- It holds an upper guide rail that steadies the top of a moving column in a laboratory instrument.
- Datum: the base plate's top face, x = 0 at its middle, y = 0 on the rail's centre line.
- The rail, 12 mm wide and 125 mm long, needs a flat seat 295.5 mm above the base plate. Its M3 screws stand at x = -35, 15 and 65 and reach 4.5 mm below the seat.
- The base plate has M5 threads at x = ±190, y = -12 and 10, and ends at x = ±203.
- The column and its covers sweep past in front: stay behind y = -21.
- Load: 60 N forward or back at the rail, with the runner anywhere from x = -16 to 41. The rail's seat should give no more than a few tenths of a millimetre.
- A cable clip needs one M3 thread beside the rail, at x = -115.
- Dry, indoors. Yearly need: 300.

The load runs fore and aft, so the legs should be wide in that direction and may be thin in the other. One strip of 3 mm steel, 38 mm wide, folded to a hat, does exactly that. It has four bends and no welds.

With the runner at x = 41 the nearer leg takes about 37 N. At the foot that is 37 x 295 = 11 N m on a section of 3 x 38 mm, or 15 MPa. The leg itself bends about 0.1 mm. Between leg and screws some 10 mm of flat foot is twisted, at 96 MPa. Unsupported, that would add 1.2 mm at the rail, which is too much. The base plate holds back one edge, so the true figure must be tested.

The feet turn outward, so their screws are reached from above, and end 4 mm inside the base plate's edge. The front edge stays 1 mm behind the swept space.

Folding shifts holes, so the rail's threads are drilled and tapped after bending, in a jig. The sheet gives them 3 mm of M3 thread. Powder coating keeps off rust.

CAD program (CadQuery, mm):

```python
"""Portal. The base plate's top face lies at z = 44.5 here, and the rail's centre line at y = 280."""

import cadquery as cq

BASE_Z = 38.5
BASE_T = 6
FLOOR = BASE_Z + BASE_T
HEAD_Z = 354
SHIM_T = 1
GUIDE_Y, PORTAL_X, PORTAL_Y, STEEL_T = 280, 174, (260, 298), 3
MGN12_BLOCK_H = 13
PORTAL_Z = HEAD_Z - SHIM_T - MGN12_BLOCK_H
GUIDE_RAIL_X = 15
RAIL_HOLES = (-50, 0, 50)
CLIP_SCREW_X = -115
PORTAL_SCREW_D = 5.5
TAPPED_D = 3

inner, outer, end = PORTAL_X - STEEL_T / 2, PORTAL_X + STEEL_T / 2, PORTAL_X + 25
foot, beam = FLOOR + STEEL_T, PORTAL_Z - STEEL_T

# The sheet, bent to an inner radius of one thickness
portal = (
    cq.Workplane("XZ", origin=(0, PORTAL_Y[0], 0))
    .polyline([
        (-end, FLOOR), (-inner, FLOOR), (-inner, beam),
        (inner, beam), (inner, FLOOR), (end, FLOOR),
        (end, foot), (outer, foot), (outer, PORTAL_Z),
        (-outer, PORTAL_Z), (-outer, foot), (-end, foot),
    ])
    .close()
    .extrude(PORTAL_Y[0] - PORTAL_Y[1])
)
portal = portal.edges("|Y").edges("not(<X or >X or <Z or >Z)").fillet(STEEL_T)
portal = portal.edges("|Y").edges("(<Z or >Z) exc (<X or >X)").fillet(2 * STEEL_T)

# Portal screws
portal = (
    portal.copyWorkplane(cq.Workplane("XY", origin=(0, 0, foot)))
    .pushPoints([
        (x, y)
        for x in (-PORTAL_X - 16, PORTAL_X + 16)
        for y in (PORTAL_Y[0] + 8, PORTAL_Y[1] - 8)
    ])
    .hole(PORTAL_SCREW_D, 2 * STEEL_T)
)

# Guide rail screws and clip screw
portal = (
    portal.copyWorkplane(cq.Workplane("XY", origin=(0, 0, PORTAL_Z)))
    .pushPoints([(GUIDE_RAIL_X + x, GUIDE_Y) for x in RAIL_HOLES] + [(CLIP_SCREW_X, GUIDE_Y)])
    .hole(TAPPED_D, 2 * STEEL_T)
)

result = portal
```
